We need 20,000 covers a year for an outdoor fibre closure that is tested with 100 kPa inside, may lie under 2 m of water, and works from -40 to +60 °C in full sun. Measured from the axis and the base's flat seat, the cover goes over a 108 mm collar 7.5 mm high and a rib from 57.2 to 59.3 mm radius, 3 mm high, with a 117×5 O-ring round it; a clamp groove grips its rim, which must be 135 mm across and 7.5 mm thick with a 15° back. Inside, it clears a tray stack that reaches 52 mm from the axis at 114 mm height and has a rounded top 221 mm above the seat, and outside it offers two M6 hanger bolts a hold from which the whole 1.5 kg closure can hang.

The test pressure is mild for a round shell: with a 3 mm wall the hoop stress is 0.1 × 54.5 / 3 = 1.8 MPa. That allows UV-stabilised impact PP, injection moulded over a long core with 0.7° of draft.

The shell is 232 mm high, which leaves room for its domed crown above the stack. Ribs round the barrel and four along it stiffen the wall against water outside.

At the mouth, an inner lip slips between collar and rib and centres the cover. The outer lip lands on the seat and leaves the O-ring 3.8 mm, a squeeze of 24% that the clamp cannot exceed. That lip also backs the ring against pressure from inside.

Both hanging eyes lie on one side, 134.5 mm apart, each in the middle of a band of five ribs that spreads its load. Their 6.6 mm holes clear M6, and a 3 mm web with a raised rim avoids a thick section.

The label pad, a quarter turn from the eyes, stands 1.2 mm off the barrel. A 2.3 mm rib round the barrel and a 1.7 mm rib along it would cross its middle 1.1 and 0.5 mm above its face and keep a label from lying flat, so both ribs are cut down to the pad's face over its whole 40 × 21 mm. Wall and pad are 4.2 mm thick together, which is stiffer there than the 3 mm wall with its ribs.

CAD program (CadQuery, mm):

```python
"""Dome."""

from math import radians, sqrt, tan
import cadquery as cq

FLANGE_R = 67.5
DOME_RIM = 7.5
WEDGE, WEDGE_R = tan(radians(15)), 60.5  # slope of the flanges' backs and of the hoop's groove, steep enough to let go
GLAND_H, GLAND_R = 3.8, 65.5  # squeezes the ring by 24 %
PILOT_R, PILOT_Z = 56.6, 0.5  # the dome's inner lip finds the collar before its outer lip can nip the ring
DOME_H, DOME_R, DOME_DRAFT, DOME_WALL, CROWN_SAG, SHOULDER_R = 232, 57.5, 0.7, 3, 9, 21
EYES, EYE_R, EYE_OUT, EYE_T, EYE_RIM, EYE_HOLE, EYE_PAD = (44, 178.5), 10, 9.5, 6, 2, 6.6, 54  # M6 hanger bolts
SEAM_Z, BAND_PITCH, HOOP_RIBS = 208, 5.5, [77.5 + 22.5 * k for k in range(4)]


def rounded(shape, corners):
    """A sketch with its corners rounded, each given as (x, y, corner radius)."""
    for x, y, r in corners:
        shape = shape.reset().vertices(cq.NearestToPointSelector((x, y, 0))).fillet(r)
    return shape.reset()


def barrel(z):
    return DOME_R - z * tan(radians(DOME_DRAFT))


def dome_section(side, top, r, z0=0, flange=()):
    """Half the dome's outline, moved out by side at the barrel and by top at the crown."""
    crown = cq.Vector(0, DOME_H + top)
    shoulder = cq.Vector(barrel(DOME_H - CROWN_SAG) + side, DOME_H - CROWN_SAG + top)
    foot = list(flange) or [(barrel(z0) + side, z0)]

    # the shoulder's arc touches the barrel's line and the crown's arc
    start = cq.Vector(*foot[-1])
    along = (shoulder - start).normalized()
    inward = cq.Vector(-along.y, along.x)
    crown_r = (shoulder.x**2 + CROWN_SAG**2) / (2 * CROWN_SAG)
    hub = crown - cq.Vector(0, crown_r)
    offset = start + inward * r - hub
    b = offset.dot(along)
    centre = hub + offset + along * (sqrt(b**2 - offset.dot(offset) + (crown_r - r) ** 2) - b)
    outward = (centre - hub).normalized()
    low, high = centre - inward * r, centre + outward * r
    middle = centre + (outward - inward).normalized() * r

    section = cq.Sketch().segment((crown.x, crown.y), (0, z0))
    for point in foot + [(low.x, low.y)]:
        section = section.segment(point)
    return (
        section.edge(cq.Edge.makeThreePointArc(low, middle, high))
        .edge(cq.Edge.makeTangentArc(crown, cq.Vector(1, 0), high))
        .assemble()
    )


def eye_outline(inset):
    """The eye's web on its pad, drawn in by inset all round but at the back."""
    root, tip = EYE_RIM - inset, EYE_OUT + EYE_R - inset
    half, pad = EYE_R - inset, EYE_PAD / 2 - inset
    side = [(-2, -pad), (root, -pad), (root, -half), (tip, -half)]
    points = side + [(x, -y) for x, y in side[::-1]]
    return rounded(
        cq.Sketch().polygon(points + points[:1]),
        [(root, y, 7 + inset) for y in (-half, half)] + [(tip, y, half - 0.5) for y in (-half, half)],
    )


def dome_eye():
    """A hanging eye, with its origin on the barrel: a web with a raised rim and hub."""
    eye = cq.Workplane("XY").placeSketch(eye_outline(0)).extrude(EYE_T / 2, both=True, taper=2)
    pocket = (
        cq.Workplane("XY", origin=(0, 0, DOME_WALL / 2))
        .placeSketch(eye_outline(EYE_RIM))
        .extrude(EYE_T / 2)
        .cut(cq.Workplane("XY").box(3.3, 2 * EYE_PAD, 4 * EYE_T).translate((0.3 - 3.3 / 2, 0, 0)))
        .cut(cq.Workplane("XY").center(EYE_OUT, 0).circle(EYE_HOLE / 2 + EYE_RIM).extrude(EYE_T))
    )
    hole = cq.Workplane("XY").center(EYE_OUT, 0).circle(EYE_HOLE / 2).extrude(EYE_T, both=True)
    return eye.cut(pocket).cut(pocket.mirror("XY")).cut(hole)


bands = [z + k * BAND_PITCH for z in EYES for k in range(-2, 3)]
root, back = DOME_R - DOME_WALL / 2, DOME_RIM + (FLANGE_R - WEDGE_R) * WEDGE

# the flange's back meets the barrel at this height
rise = 0.4 / (WEDGE_R - root)
foot_z = (back + rise * (WEDGE_R - DOME_R)) / (1 - rise * tan(radians(DOME_DRAFT)))
flange = [
    (PILOT_R, PILOT_Z),
    (PILOT_R + 0.3, GLAND_H),
    (GLAND_R - 0.1, GLAND_H),
    (GLAND_R, 0),
    (FLANGE_R, 0),
    (FLANGE_R, DOME_RIM),
    (WEDGE_R, back),
    (barrel(foot_z), foot_z),
]
wall = rounded(
    dome_section(0, 0, SHOULDER_R, PILOT_Z, flange),
    [(FLANGE_R, DOME_RIM, 0.8), (barrel(foot_z), foot_z, 1)],
)
dome = cq.Workplane("XZ").placeSketch(wall).revolve(360, (0, 0, 0), (0, 1, 0))

hoops = cq.Workplane("XZ")
for z, high in [(z, 1.4) for z in bands] + [(z, 2.3) for z in HOOP_RIBS]:
    inner, outer = barrel(z) - 0.5, barrel(z) + high
    tip = 1.3 - (high + 0.5) / tan(radians(80))
    hoops = hoops.polyline([(inner, z - 1.3), (outer, z - tip), (outer, z + tip), (inner, z + 1.3)]).close()
hoops = hoops.moveTo(barrel(SEAM_Z) - 0.4, SEAM_Z - 0.4).rect(1.2, 0.8)  # the mould's seam
dome = dome.union(hoops.revolve(360, (0, 0, 0), (0, 1, 0)))

# long ribs, which run out in the crown
rib = (
    cq.Workplane("XZ")
    .placeSketch(dome_section(1.7, -0.6, SHOULDER_R - 2, bands[0]))
    .extrude(1.5, both=True)
)
for turn in range(0, 360, 90):
    dome = dome.union(rib.rotate((0, 0, 0), (0, 0, 1), turn))

eye = dome_eye().rotate((0, 0, 0), (0, 0, 1), DOME_DRAFT).rotate((0, 0, 0), (1, 0, 0), 90)
for z in EYES:
    dome = dome.union(eye.translate((barrel(z), 0, z)))

# label pad, with the ribs cut down to its face so that a label lies flat
label = (
    cq.Workplane("XZ", origin=(0, 0, HOOP_RIBS[0]))
    .rect(40, 21)
    .extrude(-FLANGE_R)
    .edges("|Y")
    .fillet(3)
)
label_face = cq.Workplane("XY", origin=(0, 0, HOOP_RIBS[0])).cylinder(30, barrel(HOOP_RIBS[0]) + 1.2)
dome = dome.cut(label.cut(label_face)).union(label.intersect(label_face))

# smooth spot round the sprue's stub
spot = cq.Workplane("XY", origin=(0, 0, DOME_H - 0.7))
dome = dome.cut(spot.circle(9.5).extrude(1))
dome = dome.union(cq.Workplane("XY", origin=(0, 0, DOME_H - 0.7)).circle(2).extrude(1))

cavity = (
    cq.Workplane("XZ")
    .placeSketch(dome_section(-DOME_WALL, -DOME_WALL, SHOULDER_R - DOME_WALL))
    .revolve(360, (0, 0, 0), (0, 1, 0))
)
result = dome.cut(cavity)
```
